A spray nozzle hangs below a drone's motor on a stiff link, held at the top by a soft silicone socket with a 15 mm bore from 60 to 92 mm below the arm's axis, and gripping at the bottom a nozzle body with a 15.9 mm socket from 212 to 236 mm below it. The nozzle's 6 mm hose slopes down at 42° from the hub's side just under the silicone socket and must reach the body's inlet in the middle without hanging free in the crop. Expect knocks of 20 N at the tip, 305 mm below the axis, constant contact with pesticide on the outside, and a demand of 12,000 a year.

Both sockets want a round 16 mm end, and the hose has to be shielded, so a plain tube does everything. It is 6061-T6, 16 mm outside with a 1 mm wall, sawn to 176 mm, drilled once and anodised. No mould is needed.

The tube fills both sockets to their ends: from 60 mm to 236 mm below the arm's axis. It is 1 mm over the silicone bore, which gives the grip.

The hose enters through an 11 mm hole on the hub's side, centred 102 mm down. That is wide enough for a 6 mm hose coming in at a slope, and its upper edge lies 4.5 mm below the silicone. The liquid stays in the hose, so the tube needs no seal.

The hole is the weakest section. A 20 N knock at the tip gives 20 × 0.203 = 4.1 N m there; with about 70 mm³ of section left, that is 58 MPa, well within the alloy's strength.

The part in FreeCAD (millimetres):

```python
"""Nozzle rod."""

import FreeCAD as App
import Part
from FreeCAD import Vector

ROD_D = 16
ROD_SPAN = (-60, -236)
ROD_INLET = -102
ALONG_X = Vector(1, 0, 0)


def rod(d, z0, z1):
    return Part.makeCylinder(d / 2, z1 - z0, Vector(0, 0, z0))


def ring(inside, outside, z0, z1):
    return rod(outside, z0, z1).cut(rod(inside, z0, z1))


tube = ring(ROD_D - 2, ROD_D, ROD_SPAN[1], ROD_SPAN[0])
tube = tube.cut(Part.makeCylinder(11 / 2, ROD_D, Vector(-ROD_D, 0, ROD_INLET), ALONG_X))  # the hose runs down inside

result = tube
Part.show(result)
```
